This is the long hull of a floating test canister, open at the mouth, with a dummy sliding inside. One is needed a year. Stations run from the mouth; angles run round from the top.

- Outside diameter 177 mm; rear edge at 1,092 mm.
- A stainless collar, 177 mm outside, joins the rear edge watertight. Its 174.8 mm spigot enters 5 mm.
- The collar has a pocket at the top, 10.2 mm wide, 6.3 mm long and 1.2 mm deep, which must set its angle.
- A frame, 174.6 mm across, enters from the mouth. Four M5 screws hold it at station 835, at 25, 115, 205 and 295 degrees.
- The dummy is 172.3 mm across its tips and needs a smooth bore.
- Water presses with 5 kPa outside. A hand lifts the mouth with 100 N.
- Mass at most 5 kg. Fresh water.

The frame and the mass limit settle the wall. Stock stainless 304 sheet of 0.91 mm leaves a 175.2 mm bore, 0.6 mm over the frame, and the tube weighs 4.4 kg. Against water pressure a long tube of this section buckles near 59 kPa, about twelve times the 5 kPa outside.

The blank is laser-cut, rolled to a full circle and butt welded. The seam runs along the underside and is dressed flush, so the dummy has a clear run. Opposite it, a tab 10 mm wide and 6 mm long stands on the rear edge. It enters the collar's pocket with 0.2 mm of side play and sets the angle without measuring. Its corners have a 2 mm radius.

The four 5.5 mm screw holes are drilled after welding, because rolling and weld shrinkage would shift holes cut in the flat. The mouth is a plain square cut, deburred for hands and dummy.

CAD program (OpenSCAD, mm):

```openscad
// Tube. Rolled from sheet; the seam is butt welded along the underside and dressed flush, and the mouth is deburred.

$fn = 360;

TUBE_D = 177;
WALL = 0.91;  // stock sheet
LENGTH = 1167;  // the whole canister: mouth to the outer face of the flanged plug that closes the collar's rear end
TUBE_R = TUBE_D / 2;
BORE_R = TUBE_R - WALL;
M5_CLEAR = 5.5;
TAB_W = 10;
TAB_LEN = 6;
TAB_R = 2;
COLLAR_LEN = 70;
PLUG_FLANGE = 5;
PLUG_AT = LENGTH - PLUG_FLANGE;
TUBE_LEN = PLUG_AT - COLLAR_LEN;
FRAME_AT = 835;
FRAME_SCREW_ANGLES = [for (k = [0:3]) 25 + 90 * k];
eps = 1;

// A place on a cylinder about z, with its own z pointing outward.
module radial(station, angle, radius) {
    rotate([0, 0, angle])
        translate([radius, 0, station])
            rotate([0, 90, 0])
                children();
}

module wall() {
    difference() {
        circle(TUBE_R);
        circle(BORE_R);
    }
}

// The tab's outline, across the tube and along it, rounded at its free end.
module tab_outline() {
    hull() {
        translate([-TAB_W / 2, TUBE_LEN - eps])
            square([TAB_W, eps]);
        for (side = [-1, 1])
            translate([side * (TAB_W / 2 - TAB_R), TUBE_LEN + TAB_LEN - TAB_R])
                circle(TAB_R);
    }
}

module tube() {
    difference() {
        intersection() {
            linear_extrude(TUBE_LEN + TAB_LEN)
                wall();
            union() {
                translate([0, 0, -eps])
                    cylinder(r = TUBE_R + eps, h = TUBE_LEN + eps);
                rotate([90, 0, 90])
                    linear_extrude(TUBE_R + eps)
                        tab_outline();
            }
        }
        for (angle = FRAME_SCREW_ANGLES)
            radial(FRAME_AT, angle, TUBE_R)
                translate([0, 0, -2 * WALL])
                    cylinder(d = M5_CLEAR, h = 2 * WALL + eps);
    }
}

tube();
```
